- Front support of a drone's removable spray lance. The lance slides in from the nose, and this part also sets how far it goes and its roll.
- Datum: underside of the belly plate, on the aircraft's centre line.
- Belly plate: 3 mm thick, with 4.5 mm holes at 22 mm to each side for M4 × 10 screws from above.
- Lance: 25 mm tube, axis 30 mm below the plate, fore and aft. A clamp holds its tail end 195 mm behind.
- Lance stop: flat face towards the nose side of this part, with a 6 mm peg, 8 mm long, 21 mm to the right of the axis and level with it.
- Loads: 36 N jet recoil along the lance, and 200 N if the nozzle bumps a wall; 350 N sideways on this part from a 50 N knock on the nozzle.
- Roll of the lance within about ±1°.
- Spray, and fitting on site with wet gloves.
- 50 a year.

Since the lance slides in endwise, this support can be a closed block without a split or screws of its own round the tube. I mill it from 6061-T6 plate, 62 × 26 × 53 mm, and leave it bright.

The bore is 25.2 mm, 0.2 mm over the tube. A 1.5 mm cone at the nose side and a smaller one at the tail help the lance find its way in and out. About 10 mm of metal lies under the bore, ample for the 350 N.

The flat nose face takes the recoil from the stop. Beside the bore, a 6.5 mm hole, 10 mm deep, receives the peg. Its 0.25 mm of play a side at 21 mm radius allows about ±0.7° of roll. Two M4 threads in the top, 8.5 mm deep, take the 7 mm of screw that passes the belly plate.

CAD program (FreeCAD, mm):

```python
"""Lance guide. The underside of the belly plate is at z = 401, the aircraft's centre line at x = 0, and the nose is toward +y."""

import FreeCAD as App
import Part
from FreeCAD import Vector

LEAD_IN = 0.5
PITCH = {2: 0.4, 3: 0.5, 4: 0.7, 5: 0.8, 6: 1.0, 8: 1.25}
BELLY_Z = 401
CLAMP_W = 62
CLAMP_SPLIT_Z = 366
JAW_H = 18
CLAMP_SCREW_X = 22
CLAMP_AXIS_Z = 371
CLAMP_BORE = 25.2
GUIDE_T = 26
STOP_PEG_X = 21
STOP_PEG = (6, 8)
STOP_PEG_HOLE = 6.5
Y = Vector(0, 1, 0)
Z = Vector(0, 0, 1)


def at_height(points, z):
    return [Vector(x, y, z) for x, y in points]


def block(x0, x1, y0, y1, z0, z1):
    return Part.makeBox(x1 - x0, y1 - y0, z1 - z0, Vector(x0, y0, z0))


def pegs(starts, along, d, length):
    return [Part.makeCylinder(d / 2, length, start, along) for start in starts]


def holes(shape, starts, along, d, depth):
    return shape.cut(pegs(starts, along, d, depth))


def tap_drill_depth(d, depth):
    return depth + 2 * PITCH[d]


def tapped(shape, starts, along, d, depth):
    """Blind threads, with the tap drill's run-out beyond them."""
    shape = holes(shape, starts, along, d, depth)
    return holes(shape, starts, along, d - PITCH[d], tap_drill_depth(d, depth))


def lead_in(shape, starts, along, d, size=LEAD_IN):
    return shape.cut([
        Part.makeCone(d / 2 + size, d / 2 - LEAD_IN, size + LEAD_IN, start, along)
        for start in starts
    ])


CLAMP_MOUNT_THREAD = 8.5
GUIDE_CONE = 1.5
CLAMP_SCREWS = [(-CLAMP_SCREW_X, 0), (CLAMP_SCREW_X, 0)]

guide = block(-CLAMP_W / 2, CLAMP_W / 2, -GUIDE_T / 2, GUIDE_T / 2, CLAMP_SPLIT_Z - JAW_H, BELLY_Z)
guide = holes(guide, [Vector(0, -GUIDE_T / 2, CLAMP_AXIS_Z)], Y, CLAMP_BORE, GUIDE_T)
guide = lead_in(guide, [Vector(0, GUIDE_T / 2, CLAMP_AXIS_Z)], Y * -1, CLAMP_BORE, GUIDE_CONE)
guide = lead_in(guide, [Vector(0, -GUIDE_T / 2, CLAMP_AXIS_Z)], Y, CLAMP_BORE)
guide = holes(guide, [Vector(STOP_PEG_X, GUIDE_T / 2, CLAMP_AXIS_Z)], Y * -1, STOP_PEG_HOLE, STOP_PEG[1] + 2)
guide = tapped(guide, at_height(CLAMP_SCREWS, BELLY_Z), Z * -1, 4, CLAMP_MOUNT_THREAD)

result = guide.removeSplitter()
Part.show(result)
```
